- Holds the motor that swings the thumb of a robot's right hand.
- Datum: wrist's tool face z = 0, z toward the fingers; x toward the back of the hand; the thumb's side is −y.
- Palm plate: face x 37. Tapping screws, 2.9 mm, come through it at z 24, y 0 and 19, and one at z 58, y −41 that also holds the hand's back cover.
- Motor: 12 mm in x, 10 in z, glued in. Its swivel axis runs along z through x 3, y −15; the body reaches from y −21 to 26, and its middle is at z 24. Leads leave at the +y end.
- The turning thumb carrier needs 7.4 mm round the axis, and all room from z 33 on beside the motor, out to x 32.
- The palm's cover has a slot for the thumb from z 32 to 65.5; its rear part at y −48 must be shut.
- Torque: 0.4 N m at peak. 50 a year.

The motor has to be gripped along its body while its end stays free for the thumb, so the base is a block with a pocket right through it. The pocket is 12.2 × 10.2 mm, 0.1 mm a side for glue. The block ends 9 mm from the swivel axis, 1.6 mm clear of the turning carrier, and at z 32.5, half a millimetre below the carrier's thumb seat.

PA12 suits the load: two screws 19 mm apart take 0.4 N m with 0.4 / 0.019 = 21 N each. Their 2.3 mm pilot holes are 12 mm deep.

A 3 mm thick arm lies along the palm plate and carries two more features. One is a 2 mm wall from x 15 to 37 that shuts the rear of the palm cover's slot. The other, tied to that wall by a small web, is an Ø8 boss for the back cover's screw, since the slot leaves the palm cover no material there.

CAD program (CadQuery, mm):

```python
"""Thumb base right."""

import cadquery as cq

PILOT_HOLE = 2.3  # for 2.9 tapping screws in plastic
PALM_X = 37
PALM_HALF = 48
THUMB_X = 3
SWIVEL_Z = 15
SWIVEL_S = 24
THUMB_S = 48.5
HAND_SCREWS = [(15, -41), (15, 41), (58, -41), (58, 41)]


def block(xs, ys, zs):
    """A block between two limits on each axis."""
    size = (xs[1] - xs[0], ys[1] - ys[0], zs[1] - zs[0])
    return cq.Workplane("XY").box(*size, centered=False).translate((xs[0], ys[0], zs[0]))


def boss(d, a, b, at):
    """Round bosses along x from a to b, at points (y, z)."""
    return cq.Workplane("YZ", origin=(a, 0, 0)).pushPoints(at).circle(d / 2).extrude(b - a)


THUMB_SCREWS = [(-19, SWIVEL_S), (0, SWIVEL_S)]  # for the left hand, as (y, z); the palm has them for both


def make_thumb_base_left():
    """Holds the motor that swings the thumb."""
    s, top = SWIVEL_S, SWIVEL_Z - 9
    reach, y = HAND_SCREWS[-1]
    return (
        block((THUMB_X - 9, PALM_X), (-29, top), (s - 8.5, s + 8.5))
        .edges("|Z")
        .fillet(2)
        .cut(block((THUMB_X - 6.1, THUMB_X + 6.1), (SWIVEL_Z - 44, top), (s - 5.1, s + 5.1)))
        .cut(boss(PILOT_HOLE, PALM_X - 12, PALM_X, THUMB_SCREWS))
        .union(block((PALM_X - 3, PALM_X), (0, top), (s, s + 16)))
        .union(block((PALM_X - 3, PALM_X), (0, PALM_HALF), (s + 8.4, s + 16)))
        # closes the palm cover's slot behind the thumb
        .union(block((THUMB_X + 12, PALM_X), (PALM_HALF - 2, PALM_HALF), (s + 8.4, THUMB_S + 16.6)))
        .union(boss(8, PALM_X - 14, PALM_X, [(y, reach)]))
        .union(block((PALM_X - 14, PALM_X), (y + 2, PALM_HALF - 1), (reach - 1, reach + 1)))
        .cut(boss(PILOT_HOLE, PALM_X - 11, PALM_X, [(y, reach)]))
    )


result = make_thumb_base_left().mirror("XZ")
```
